- Works one circuit-breaker pole by finger, with at most 25 N. 31 a panel, 93,000 a year.
- Datum: its axis at mid-width, in ON; X outward, Y toward the user, in mm.
- Case: 18.9 wide, with 6.7 bores and a front slot 10 wide. Throw 50°, 25° either side of Y.
- Contact arm: hangs at (3.1, −11.6) by two open eyes, 2.7 bore with a 2.0 mouth, in plates from Z ±5.55 to ±7.05. In service it turns up to 96° on the handle, one way only.
- A spring of 6.8 diameter passes between the plates and loads the eyes with about 43 N (estimate).
- At full OFF the handle must hold a 2.5 cross pin at (−9.9, −15.2), to reset the latch.
- Neighbouring handles, 18.9 apart, may be tied by 2 mm spring pins, 18 long.

Grip, shaft and crank are one moulding, since 93,000 a year repay the tool. The polyester insulates the finger from the contact arm.

Two legs carry the arm. The gap between them is 7.2 mm, so the 6.8 mm spring passes through. Each leg ends in a 2.6 mm pin with flats 1.9 mm apart. The eyes slip on with the arm turned 57° against its service movement, so they stay hooked in use. Each pin takes 21.5 N at 0.9 mm: on 1.28 mm³ that is 15 MPa.

Toes on the legs push the cross pin at the end of OFF and reset the latch.

A drum of 10.5 mm radius keeps the case's slot filled through the whole throw. It is cored to a 2.4 mm web, and the 6.5 mm journals are hollow, to avoid thick sections that sink.

The grip is 9.5 mm wide and hollowed to 3.8 mm for the finger. Its 2 mm hole takes the tie pins, so one handle serves every breaker.

The part in build123d (millimetres):

```python
"""Handle. The grip is hollowed for the finger on both sides. Its hole takes the spring pins that tie a breaker's handles without play, and the drum is cored to a web"""

from math import atan2, cos, degrees, dist, radians, sin, tan
from build123d import *

LEFT, RIGHT = SIDES = (-1, 1)
DRAFT = 1
CORNER_R = 1
ROOT_R = 0.6
FIT = 0.1
RUNNING_FIT = 0.2
POLE_W, CASE_WALL = 18.9, 2
SIDE_PLAY = 0.3
JOURNAL_D = 6.5
JOURNAL_CORE_D = 3
JOURNAL_END = POLE_W / 2 - SIDE_PLAY
TIE_KEY, TIE_KEY_L, TIE_KEY_PLAY = 3, 16, 0.04
HANDLE_AT = (34, 55)
HANDLE_THROW = 50
HANDLE_W, DRUM_R = 9.5, 10.5
GRIP_T, GRIP_R, GRIP_WAIST = 6, 20, 3.8
TIE_PIN_D = 2
TIE_PIN_R = 17.6
DRUM_ANGLES = (40, 190)
HANDLE_WEB, HANDLE_POCKET_R, HANDLE_POCKET_W, HANDLE_POCKET_ARC = 2.4, 6.5, 4, 80
CRANK_R, CRANK_ANGLE, CRANK_PIN_D, CRANK_BOSS_D = 12, -75, 2.6, 4.2
CRANK_FLATS, CRANK_FLATS_ANGLE = 1.9, -57  # turned so far, the arm's eyes slip over the pins
FORK_W, FORK_GAP = 10.8, 7.2
TOE_R, TOE_W = 19.5, 3
ARM_W = 14.1
CRADLE_AT = (21.7, 25)
CRADLE_OVERTRAVEL = 5.5
RESET_PIN_AT = (25.5, 39.5)
RESET_PIN_D = 2.5


def polar(radius, angle, about=(0, 0)):
    return about[0] + radius * cos(radians(angle)), about[1] + radius * sin(radians(angle))


def turned(point, angle, about=(0, 0)):
    """A point of a frame that stands at about and is turned by angle."""
    return polar(point[1], angle + 90, polar(point[0], angle, about))


def bearing(a, b):
    return degrees(atan2(b[1] - a[1], b[0] - a[0]))


def drafted(sketch, amount, angle=DRAFT):
    """A sketch extruded up or down Z, narrowing as it goes."""
    root = Plane(sketch.faces()[0].center(), z_dir=(0, 0, amount))
    prisms = [Solid.extrude(face, (0, 0, amount)) for face in sketch.faces()]
    return [prism.draft(prism.faces() - prism.faces().filter_by(Plane.XY), root, angle) for prism in prisms]


def roots_of(builder, z):
    """The inside corners along which walls, ribs and bosses stand on a face at height z."""
    def inside(edge):
        at = edge @ 0.5
        first, *_, last = [face.normal_at(at) for face in faces if edge in face.edges()] * 2
        return (first - last).length > 0.5 and solid.is_inside(at + (first - last) * 0.05)

    solid, faces = builder.solid(), builder.faces()
    return builder.edges().filter_by_position(Axis.Z, z - 1e-4, z + 1e-4).filter_by(inside)


TIE_PIN_AT = polar(TIE_PIN_R, 90 + HANDLE_THROW / 2)


def seen_from(origin, at, angle=0):
    """A point in the frame that stands at origin and is turned by angle."""
    return polar(dist(origin, at), bearing(origin, at) - angle)


def swung(at, angle, about):
    return turned(seen_from(about, at), angle, about)


TOE_OFFSET = seen_from(HANDLE_AT, swung(RESET_PIN_AT, CRADLE_OVERTRAVEL, CRADLE_AT), CRANK_ANGLE - HANDLE_THROW)[1]


def journals(d, root, keyed=False):
    """A moulded shaft through both halves of the case. It narrows both ways from the parting at z = root, and is cored from each end; if keyed, by a square socket for a dry tie key."""
    slope, floor = tan(radians(DRAFT / 2)), (POLE_W - TIE_KEY_L - SIDE_PLAY) / 2
    with BuildSketch(Plane.XY.offset(root)) as shaft:
        Circle(d / 2 + abs(root) * slope)
    for side in SIDES:
        add(drafted(shaft.sketch, side * JOURNAL_END - root, DRAFT / 2))
    for side in SIDES:
        with BuildSketch(Plane.XY.offset(side * floor)) as socket:
            if keyed:
                Rectangle(TIE_KEY + TIE_KEY_PLAY, TIE_KEY + TIE_KEY_PLAY)
            else:
                Circle(JOURNAL_CORE_D / 2)
        add(drafted(socket.sketch, side * (JOURNAL_END - floor), -DRAFT / 2), mode=Mode.SUBTRACT)


def handle_fork():
    """The gap between the handle's legs, through which the cradle and the main spring pass."""
    half, depth = FORK_GAP / 2, 3 * TOE_R
    flare = half + depth * tan(radians(DRAFT / 2))
    with BuildPart() as gap:
        with BuildSketch(Plane.YZ.offset(CASE_WALL - DRUM_R)):
            Polygon((-depth, -flare), (0, -half), (0, half), (-depth, flare), align=None)
        extrude(amount=2 * DRUM_R)
    return gap.part


hub, flank = JOURNAL_D / 2, TOE_OFFSET + RESET_PIN_D / 2
with BuildSketch() as grip:
    RectangleRounded(GRIP_T, GRIP_R, CORNER_R, align=(Align.CENTER, Align.MIN))
    for side in SIDES:
        with BuildLine():
            root, tip = (side * GRIP_T / 2, DRUM_R + CORNER_R), (side * GRIP_T / 2, GRIP_R - CORNER_R)
            SagittaArc(root, tip, side * (GRIP_T - GRIP_WAIST) / 2)
            Line(tip, root)
        make_face(mode=Mode.SUBTRACT)
with BuildSketch() as leg:
    boss, root = CRANK_BOSS_D / 2, hub - RUNNING_FIT
    Polygon((FIT, -root), (CRANK_R + boss, -boss), (CRANK_R + boss, flank), (TOE_R, flank), (TOE_R, flank + TOE_W), (CRANK_R, flank + TOE_W), (FIT, root), align=None)
    fillet(leg.vertices().filter_by_position(Axis.X, CRANK_R, TOE_R), ROOT_R)
with BuildPart() as handle:
    add(drafted(Rot(Z=CRANK_ANGLE) * leg.sketch, FORK_W / 2))
    add(handle_fork(), mode=Mode.SUBTRACT)
    with BuildSketch(Plane.XY.offset(FORK_W / 2)), Locations(polar(CRANK_R, CRANK_ANGLE)):
        Circle(CRANK_PIN_D / 2)
        Rectangle(CRANK_BOSS_D, CRANK_FLATS, rotation=CRANK_FLATS_ANGLE, mode=Mode.INTERSECT)
    extrude(amount=(ARM_W - FORK_W) / 2)
    with BuildSketch(mode=Mode.PRIVATE) as outline:
        with BuildLine():
            rim = CenterArc((0, 0), DRUM_R, DRUM_ANGLES[0], DRUM_ANGLES[1] - DRUM_ANGLES[0])
            Polyline(rim @ 1, (0, 0), rim @ 0)
        make_face()
        add(grip.sketch.moved(Rot(Z=HANDLE_THROW / 2)))
    add(drafted(outline.sketch, HANDLE_W / 2))
    with BuildSketch(Plane.XY.offset(HANDLE_W / 2), mode=Mode.PRIVATE) as pocket:
        with BuildLine(mode=Mode.PRIVATE):
            middle = CenterArc((0, 0), HANDLE_POCKET_R, (sum(DRUM_ANGLES) - HANDLE_POCKET_ARC) / 2, HANDLE_POCKET_ARC)
        SlotArc(middle, HANDLE_POCKET_W)
    add(drafted(pocket.sketch, (HANDLE_WEB - HANDLE_W) / 2, 2 * DRAFT), mode=Mode.SUBTRACT)
    with Locations(TIE_PIN_AT):
        Hole(TIE_PIN_D / 2)
    mirror(about=Plane.XY)
    journals(JOURNAL_D, 0)
    chamfer([edge for side in SIDES for edge in roots_of(handle, side * HANDLE_WEB / 2)], ROOT_R)

result = handle.part
```
